The outer panel of a drone's left wing needs a skin for its underside. In mm: x along the wing from the aircraft's centre plane, y aft from the straight leading edge.
- Straight taper from x 722 (chord 450, section 91 thick) to x 2020 (chord 200, 32 thick). Four-digit thickness form, 2 % camber, highest at mid-chord. It meets the upper skin on the chord plane.
- Aileron from x 1170 to 1900, hinged at 75 % of the chord, turning ±20°; its round nose, radius 18 to 9, should stay covered.
- Flush servo cover 66 × 74, R6, centred at x 1542, y 141, parallel to the hinge.
- Air-probe lead at x 1215, y 130.
- A 4 mm glass-faced foam core is bonded behind it; carbon spars hold its length. From the aileron to the tip the core ends 25 mm ahead of the hinge line. Along the aileron a 1.5 mm web, centred 22 mm ahead of that line, is bonded to the skin; beyond the aileron, 2 mm ribs at x 1901 and 2000 hold it.
- Air load 0.6 kPa; sun heats it by 30 K. 60 a year.

The spars carry the bending, so the skin has to hold the wing's form, take 0.6 kPa and stay light. Polycarbonate of 0.6 mm does this with the foam core behind it. The sheet is formed over a raised tool, and the openings are routed afterwards.

Heat is the harder case. The spars keep the skin from growing, so 30 K gives 2,400 MPa × 67 × 10⁻⁶ × 30 = 4.8 MPa of compression. With its core I estimate that it buckles at about 8 MPa, which a heated panel still has to prove.

The lip over the aileron's nose has no core: it stands 14 mm out from the web, with a free edge. Of plain skin it would buckle at 0.43 to 1.28 × 0.96 × 2,400 MPa × (0.6 / 14)² = 1.8 to 5.4 MPa, depending on how firmly the web holds it, so the sun could ripple it. A strip of polycarbonate, 0.8 mm thick and 13 mm wide, is therefore bonded inside the lip along the whole bay. The lip is then 1.4 mm thick, and holds at least 0.43 × 0.96 × 2,400 MPa × (1.4 / 14)² = 9.9 MPa, twice what the sun brings. The strip weighs 9 g, and grows with the skin. It is bonded in before the bay is routed, so that one cut trims both. The nose runs at least 2 mm inside the skin, and with 0.1 mm of glue it still clears the strip by 1.1 mm.

Between the aileron and the tip the skin has no core behind that line either. The bare field between the two ribs is 97 mm long and about 78 mm wide, and nearly flat. It buckles at 4.2 × 0.96 × 2,400 MPa × (0.6 / 78)² = 0.57 MPa, so as drawn the sun is likely to ripple it. From x 1907 to 1998 the core must be carried on aft to 85 % of the chord; there is room for it there, and it clears the hinge's end. The model below still lacks this longer core.

The aileron's bay starts 7 mm ahead of the hinge line. The skin therefore laps over the round nose, which turns beneath it without opening a gap. Corners there are rounded to 2 mm. The servo opening is 67 × 75 mm, half a millimetre clear of the cover all round. A 9 mm square hole with rounded corners passes the probe's lead.

The model, in build123d:

```python
"""Left outer bottom skin."""

import math
from build123d import *

RIM = 0.08
WING = [(190, 0, 500, 112), (721.5, 0, 450, 91), (2020, 0, 200, 32)]
ROOT_X, BREAK_X, TIP_X = (row[0] for row in WING)
CAMBER = 0.02
SKIN, SEAM = 0.6, 0.3  # wall, and half the gap between two panels
AILERON_FROM, AILERON_TO, AILERON_HINGE = 1170, 1900, 0.75
PITOT_X = 1215
PITOT_Y = 130
HINGE_GAP = 7
LIP_STRIP_T, LIP_STRIP_FROM = 0.8, 20  # strip inside the lip over the aileron's nose: its thickness, and how far ahead of the hinge line it starts, just behind the web
BAY_X = 18
BAY_Y = -77
BAY_W = 66
BAY_L = 74
UP = (0, 0, 1)


def rounded(plane, width, height, radius, depth):
    """A rounded rectangle on the plane, drawn out along the plane's normal."""
    face = Face.make_rect(width, height, plane)
    return Solid.extrude(face.fillet_2d(radius, face.vertices()), plane.z_dir * depth)


def level(x, y, z):
    return Plane((x, y, z))


def cut(*shapes):
    add(list(shapes), mode=Mode.SUBTRACT)


def foil_height(s, chord, thick, side, camber=CAMBER):
    """Height of the upper (side 1) or lower (side -1) surface at the fraction s of the chord: a NACA four-digit section."""
    return side * 5 * thick * (0.2969 * math.sqrt(s) - 0.126 * s - 0.3516 * s ** 2 + 0.2843 * s ** 3 - 0.1036 * s ** 4) + 4 * camber * chord * s * (1 - s)


def foil_points(chord, thick, side, inset=0.0, camber=CAMBER, end=1.0, rim=0.0, count=14):
    """Points (y, z) along one surface from the leading edge, inset inside it; they stop rim short of the chord plane."""
    def point(u):
        at = lambda v: Vector(v * v * chord, foil_height(v * v, chord, thick, side, camber))
        way = (at(u + 1e-5) - at(max(u - 1e-5, 0))).normalized()
        return at(u) + Vector(way.Y, -way.X) * inset * side

    def meets(outside, inside):
        for _ in range(30):
            u = (outside + inside) / 2
            outside, inside = (u, inside) if point(u).Y * side < rim else (outside, u)
        return inside

    first, last = meets(0, 0.5), min(meets(1, 0.5), math.sqrt(end))
    points = [point(first + (last - first) * k / count) for k in range(count + 1)]
    return [(p.X, p.Y if p.Y * side > rim + 1e-4 else rim * side) for p in points]


def curve(points):
    return Edge.make_spline([Vector(p) for p in points], parameters=list(range(len(points))))


def wing_row(x):
    """Leading edge, chord and thickness of the wing at x."""
    a, b = WING[:2] if x <= BREAK_X else WING[1:]
    return [u + (v - u) * (x - a[0]) / (b[0] - a[0]) for u, v in zip(a[1:], b[1:])]


def skin_arch(x, side, inset):
    """The line of one skin at x, inset inside the section."""
    edge, chord, thick = wing_row(x)
    return [(x, edge + y, z) for y, z in foil_points(chord, thick, side, inset, rim=RIM)]


def skin(start, end, side, outer=0.0, inner=SKIN):
    """The upper or lower skin, or another layer between two insets."""
    sections = []
    for x in (start, end):
        a, b = curve(skin_arch(x, side, outer)), curve(skin_arch(x, side, inner))
        sections.append(Wire([a, Edge.make_line(a @ 1, b @ 1), b, Edge.make_line(b @ 0, a @ 0)]))
    return Solid.make_loft(sections, ruled=True)


def hinge_point(x):
    """The aileron's hinge line at x, in the wing's coordinates."""
    edge, chord, thick = wing_row(x)
    return Vector(x, edge + AILERON_HINGE * chord, foil_height(AILERON_HINGE, chord, thick, 0))


def aileron_frame(side=1):
    """The frame of the aileron's horn, in the coordinates of the wing on that side."""
    a, b = hinge_point(AILERON_FROM), hinge_point(AILERON_TO)
    middle, way = (a + b) / 2, (b - a).normalized()
    way = Vector(way.X, side * way.Y, side * way.Z)
    return Plane((side * middle.X, middle.Y, middle.Z), way, Vector(UP) - way * way.Z)


OUTER_SPAN = (BREAK_X + SEAM, TIP_X)


def aileron_cutout():
    """The face under the outer skins that is routed away for the aileron."""
    a, b = (hinge_point(x) - Vector(0, HINGE_GAP) for x in (AILERON_FROM, AILERON_TO))
    face = Face(Wire.make_polygon([(a.X, a.Y, -80), (b.X, b.Y, -80), (b.X, b.Y + 90, -80), (a.X, a.Y + 130, -80)]))
    return face.fillet_2d(2, face.vertices())


def lip_strip():
    """Stiffens the lip over the aileron's nose, from rib to rib. The aileron's cutout trims it flush with the skin."""
    a, b = (hinge_point(x) for x in (AILERON_FROM + 1, AILERON_TO - 1))
    face = Face(Wire.make_polygon([(a.X, a.Y - LIP_STRIP_FROM, -80), (b.X, b.Y - LIP_STRIP_FROM, -80), (b.X, b.Y, -80), (a.X, a.Y, -80)]))
    band = skin(AILERON_FROM, AILERON_TO, -1, SKIN / 2, SKIN + LIP_STRIP_T)  # drawn from within the skin, so that the two make one solid
    return band & Solid.extrude(face, (0, 0, 90))


def flat_opening(x, y, width, length, radius):
    return rounded(level(x, y, -80), width, length, radius, 1).faces().sort_by(Axis.Z)[0]


def outer_openings(side):
    if side > 0:
        return [aileron_cutout()]
    corners = aileron_frame().location * Pos(BAY_X, BAY_Y, -20)
    return [aileron_cutout(), Pos(corners.position.X, corners.position.Y) * Rot(0, 0, corners.orientation.Z) * flat_opening(0, 0, BAY_W + 1, BAY_L + 1, 6.5), flat_opening(PITOT_X, PITOT_Y, 9, 9, 4)]


span = OUTER_SPAN
side = -1
openings = outer_openings(-1)

with BuildPart() as panel:
    add(skin(*span, side))
    add(lip_strip())
    if openings:
        cut(*(Solid.extrude(face, (0, 0, 160 if side > 0 else 90)) for face in openings))

result = panel.part
```
